The rear of a bedside cabinet, 585 mm high and open at the front, needs a panel that stops the case leaning when it is dragged sideways, which puts about 290 N along each rear post. The posts are 440 mm apart and each has a rebate 20 mm wide and 6 mm deep; rails lie behind the panel from 10 to 40 mm and from 555 to 585 mm above the foot, and nothing but the tether fittings may stand out behind the posts. Two wall tethers, pulling 42 N together, are held by 4 mm screws that pass through the panel into the upper rail, 110 mm either side of centre and 575 mm up; the slides are fitted from behind first, so the panel goes on late, and 2,000 are made a year.

The panel works in shear, so I choose 6 mm plywood, which fills the rebates flush and holds well round its screws. At 479 x 584.5 mm it has 0.5 mm of play at each side and 0.5 mm in height.

It is screwed, not glued, because it goes on after the slides. Four screws run up each side, in the middle of the rebate, at heights of 70, 210, 350 and 490 mm. The 290 N along a post is then about 70 N a screw. Two more go into the lower rail, 110 mm either side of centre. All ten holes are countersunk, so the heads lie flush and the cabinet can stand against a wall.

Two plain 4.5 mm holes at the top pass the tether screws. These bite into the rail, so the plywood does not carry the tethers' pull.

The part in CadQuery (millimetres):

```python
"""Back."""

import cadquery as cq

CASE_H = 585
WIDTH = 500
STILE_T = 30
BOARD_T, PLY_T = 15, 6  # shelf, bottom and drawer walls; back and drawer bottoms
REBATE_W = 20
EDGE_PLAY = 0.5
PLINTH = dict(h=55, out=17, nose_out=8, nose_h=7, nose_r=3, cove_r=3, lip_r=5)
CLEAR_D = 4
HEAD_D = 7
FLANGED_HOLE = 4.5
RAIL_PLACES = (-110, 110)
BACK_ZS = (70, 210, 350, 490)
SCREW_DOWN = 10
INNER_W = WIDTH - 2 * STILE_T
BOTTOM_Z = PLINTH["h"] - BOARD_T
BACK_W, BACK_H = INNER_W + 2 * (REBATE_W - EDGE_PLAY), CASE_H - EDGE_PLAY
BACK_SCREWS = [(s * (INNER_W + REBATE_W) / 2, z) for s in (-1, 1) for z in BACK_ZS]
BACK_SCREWS += [(y, BOTTOM_Z - SCREW_DOWN) for y in RAIL_PLACES]
STRAP_SCREWS = [(y, CASE_H - SCREW_DOWN) for y in RAIL_PLACES]

back = (
    cq.Workplane("XY")
    .box(PLY_T, BACK_W, BACK_H, centered=(False, True, False))
    .copyWorkplane(cq.Workplane("YZ", origin=(PLY_T, 0, 0)))
    .pushPoints(BACK_SCREWS)
    .cskHole(CLEAR_D, HEAD_D, 90)
    .pushPoints(STRAP_SCREWS)
    .hole(FLANGED_HOLE)
)

result = back
```
